- First link of a level-working robot arm, between two vertical joints 325 mm apart.
- Datum: shoulder axis at the top of its hub, x toward the elbow, z up.
- Shoulder hub, below: 77 mm flange, eight M5 screws on 65 mm, put in from above.
- Elbow hub, above: 55 mm flange with its underside at z 41, eight M4 screws on 45 mm, put in from below.
- Stop screws, M8: downward at x 88, upward at x 261.5.
- Setting pins, 5 mm, pass at (66, 0) and (284, 34.4).
- Screwed caps, 104 mm above the shoulder and 82 mm below the elbow, close the screws' access.
- Room: z -11 to 59.
- Loads: 60 N m bending; 98 N m peak turning at the shoulder, 56 N m at the elbow.
- Low inertia wanted. 20 a year.

A light, stiff beam with a hub at each end suits a ribbed casting. At 20 a year a sand pattern pays, while milling from solid would turn most of the block into chips. A356 fills thin walls well.

The link is 45 mm high and narrows from 62 to 52 mm radius. Two pockets from below leave a 7 mm top, a cross rib and side walls of at least 6.4 mm. Those walls alone have a section modulus of 4,320 mm³, so 60 N m gives 14 MPa. Everything drafts 2° so that the pattern draws.

Each hub sits in a milled seat 2 mm deep, which centres it, on a 12 mm floor. Opposite it a well of 80 or 58 mm lets a key reach the screws. At peak torque each M5 screw's joint carries 98 / (8 × 0.0325) = 377 N.

The stop screws would fall in the pockets, so 24 mm wide bosses run out to them. Both faces, the seats and the wells are milled; then the link is powder coated, with the seats, wells, threads and pin holes masked, since the coat is thicker than the play of the hubs and pins.

CAD program (CadQuery, mm):

```python
"""Inner link. Here z = 0 is its underside, 2 mm below the brief's datum."""

import math
import cadquery as cq


def polar(r, angle):
    return r * math.cos(math.radians(angle)), r * math.sin(math.radians(angle))


CLEAR = {4: 4.5, 5: 5.5}
LEAD_IN = 0.5
SNUG = 0.01
LINK_1 = 325
STOP_R = 88
ELBOW_STOP_R = 63.5
BOSS_W = 24
DATUM_D = 5
SHOULDER_DATUM = (66, 0)
ELBOW_DATUM = polar(53.5, 140)
# inner_pcd, ring_screw
SHOULDER = (65, 5)  # strain wave set 25, crossed roller bearing 55 x 120
ELBOW = (45, 4)  # strain wave set 20, crossed roller bearing 35 x 95
HUB_SUNK = 2
LINK_H = 45
LINK_R = (62, 52)
LINK_WALL = 7
LINK_DRAFT = 2
LINK_FLOOR = 12
WELLS, CAPS, LINK_POCKETS, CAST_R = (80, 58), (104, 82), [(58, 162), (168, 278)], 4


def seat(d, depth, x, z, into):
    """A bore going up (into = 1) or down (-1) from z, with a lead-in at its mouth."""
    bore = cq.Workplane("XY", origin=(x, 0, z)).circle(d / 2).extrude(into * depth)
    lead_in = cq.Solid.makeCone(d / 2 + LEAD_IN, d / 2, LEAD_IN, cq.Vector(x, 0, z), cq.Vector(0, 0, into))
    return bore.union(cq.Workplane(obj=lead_in))


def egg(r0, r1, length):
    """Two circles on the x axis and their tangents."""
    a = math.degrees(math.acos((r0 - r1) / length))
    (x0, y0), (x1, y1) = polar(r0, a), polar(r1, a)
    return (
        cq.Workplane("XY")
        .moveTo(x0, -y0)
        .lineTo(length + x1, -y1)
        .threePointArc((length + r1, 0), (length + x1, y1))
        .lineTo(x0, y0)
        .threePointArc((-r0, 0), (x0, -y0))
        .close()
    )


def hub_d(inner_pcd, ring_screw):
    return inner_pcd + 2 * ring_screw + 2


def link_pocket(x0, x1):
    half = [LINK_R[0] + (LINK_R[1] - LINK_R[0]) * x / LINK_1 - LINK_WALL - 1 for x in (x0, x1)]
    mouth = cq.Sketch().polygon([(x0, -half[0]), (x1, -half[1]), (x1, half[1]), (x0, half[0]), (x0, -half[0])])
    for x, reach in ((0, STOP_R), (LINK_1, ELBOW_STOP_R)):  # bosses for the stop screws
        mouth = mouth.push([(x, 0)]).rect(2 * reach + BOSS_W, BOSS_W, mode="s").reset()
    mouth = mouth.vertices().fillet(10).reset()
    return (
        cq.Workplane("XY")
        .placeSketch(mouth)
        .extrude(LINK_H - LINK_WALL, taper=LINK_DRAFT)
        .faces(">Z")
        .edges()
        .fillet(CAST_R)
    )


def link_casting():
    """The inner link as cast: widest at its top, ribbed from below."""
    less = LINK_H * math.tan(math.radians(LINK_DRAFT))
    casting = egg(LINK_R[0] - less, LINK_R[1] - less, LINK_1).extrude(LINK_H, taper=-LINK_DRAFT)
    for x0, x1 in LINK_POCKETS:
        casting = casting.cut(link_pocket(x0, x1))
    return casting


link = link_casting()
for gear, x, face, into, well, cap in ((SHOULDER, 0, 0, 1, WELLS[0], CAPS[0]), (ELBOW, LINK_1, LINK_H, -1, WELLS[1], CAPS[1])):
    inner_pcd, ring_screw = gear
    floor, back = HUB_SUNK + LINK_FLOOR, LINK_H - face
    front_plane = cq.Workplane("XY", origin=(x, 0, face))
    back_plane = cq.Workplane("XY", origin=(x, 0, back))
    link = (
        link.cut(seat(hub_d(inner_pcd, ring_screw), HUB_SUNK, x, face, into))
        .cut(back_plane.circle(well / 2).extrude(-into * (LINK_H - floor)))
        .cut(front_plane.polarArray(inner_pcd / 2, 0, 360, 8).circle(CLEAR[ring_screw] / 2).extrude(into * floor))
        .cut(back_plane.polarArray((cap - 10) / 2, 0, 360, 3).circle(3 / 2).extrude(-into * 10))
    )

shoulder_stop = cq.Workplane("XY").center(STOP_R, 0).circle(8 / 2).extrude(18)
elbow_stop = cq.Workplane("XY", origin=(LINK_1 - ELBOW_STOP_R, 0, LINK_H)).circle(8 / 2).extrude(-20)
datums = (
    cq.Workplane("XY")
    .pushPoints([SHOULDER_DATUM, (LINK_1 + ELBOW_DATUM[0], ELBOW_DATUM[1])])
    .circle((DATUM_D + SNUG) / 2)
    .extrude(LINK_H)
)

result = link.cut(shoulder_stop).cut(elbow_stop).cut(datums)
```
